Two indicator lamps of a waffle maker shine through lenses above its hot steel lid. One part must carry the lamps, keep the lenses in place from below and screen both from the lid.

Heights are from the lenses' lower rims; the origin is the axis of a boss on the housing above.
- Boss: 6.5 mm across, ends 3 mm below the rims, with a pilot hole for a 2.9 mm tapping screw driven from below.
- Lenses: rims about 21 × 13 mm, starting 5.4 mm either side of the boss's axis and pointing outward and 15° back.
- Lamps: 5 mm across, 11 mm long, one along each lens, leads leaving at the outer tip.
- Lid: 1.9 to 2.2 mm below the rims near the boss, with an 11 mm hole round the boss's axis.
- Room: between radii of 26.5 and 47 mm about a point 35.5 mm behind the boss.

The lid may approach 200 °C. Mains voltage is present. 100,000 a year.

There are only about 2 mm between lenses and lid, so this has to be a thin tray in a plastic that keeps its shape near 200 °C and does not feed a flame. I mould it in PPS-GF40, 1.5 mm thick, which leaves about 0.4 mm of air over the lid at the closest edge.

The tray is 52 × 14.5 mm with rounded ends. It spans both lens rims. The plate's centre lies 1.3 mm behind the boss's axis: at 1 mm its front corners would stop only 0.04 mm short of the curved room's outer wall. That is less than moulding scatter, so some trays would jam. At 1.3 mm there is 0.3 mm at those corners and 0.45 mm at the room's inner wall. One central screw holds it. The screw cannot fit in the tray's own thickness, so a cup 9.6 mm across dips through the lid's 11 mm hole. The housing's boss seats inside the cup, which fixes the height and so the lenses' play.

Two low ribs keep each lamp in line under its lens with about 0.3 mm to spare on either side. An open-ended slot under each lens's tip lets the leads out, so wired lamps can be laid in without threading.

CAD program (CadQuery, mm):

```python
"""Lamp holder. A tray under the lenses: it carries the lamps and screens them from the lid.

The boss's axis is at x = 0, y = 42.5, and y runs back; z = 0 is the tray's underside, 1.5 below the lenses' rims.
"""

from math import radians, tan
import cadquery as cq

LENS_AT = (6.5, 42.7)
LENS_TURN = 15
HOLDER_T = 1.5
HOLDER_SCREW = (0, 42.5)
CUP = 3
LAMP_X = 13
LAMP_D = 5
SIDES = (1, -1)


def slope(angle):
    return tan(radians(angle))


def pegs(places, d, z0, z1, draft=2.0):
    """Round bosses or cored holes: d across at z0, growing by the draft toward z1."""
    r0, r1 = d / 2, d / 2 + (z1 - z0) * slope(draft)
    cone = cq.Solid.makeCone(r0, r1, z1 - z0, cq.Vector(0, 0, z0))
    return cq.Workplane("XY").pushPoints(places).eachpoint(lambda loc: cone.moved(loc))


def block(x, y, w, l, z0, z1, draft=1.0, r=0.0):
    """A drafted block: w by l at z0, growing toward z1."""
    sections = []
    for z, grow in ((z0, 0), (z1, abs(z1 - z0) * slope(draft))):
        section = cq.Sketch().rect(w + 2 * grow, l + 2 * grow)
        if r:
            section = section.vertices().fillet(r + grow).reset()
        sections.append(section.moved(cq.Location(cq.Vector(x, y, z))))
    return cq.Workplane("XY").placeSketch(*sections).loft(ruled=True)


def lens_places(z=0):
    """Green on the right, red on the left; each points outward along its own x."""
    return [
        cq.Location(cq.Vector(s * LENS_AT[0], LENS_AT[1], z), cq.Vector(0, 0, 1), 90 - s * (90 - LENS_TURN))
        for s in SIDES
    ]


holder = (
    block(0, 43.8, 52, 14.5, HOLDER_T, 0, -2, 6)  # set back, so that its front corners clear the room's outer wall
    .union(pegs([HOLDER_SCREW], 9.6, -CUP, 0))  # takes the housing's boss
    .edges(cq.selectors.NearestToPointSelector((*HOLDER_SCREW, 0)))
    .fillet(0.5)
)

for place in lens_places(HOLDER_T):  # each lamp lies between two ribs; its leads leave by an open slot under the lens's tip
    for k in SIDES:
        rib = block(LAMP_X - 5, k * (LAMP_D / 2 + 0.8), 5, 1, 2, 0, 5)
        holder = holder.union(cq.Workplane(obj=rib.val().moved(place)))
    slot = block(LAMP_X + 6, 0, 12, 3.4, 0, -HOLDER_T, 2, 1)
    holder = holder.cut(cq.Workplane(obj=slot.val().moved(place)))

holder = holder.cut(pegs([HOLDER_SCREW], 6.9, HOLDER_T - CUP, HOLDER_T))
holder = holder.cut(pegs([HOLDER_SCREW], 3.2, -CUP, HOLDER_T - CUP))

result = holder
```
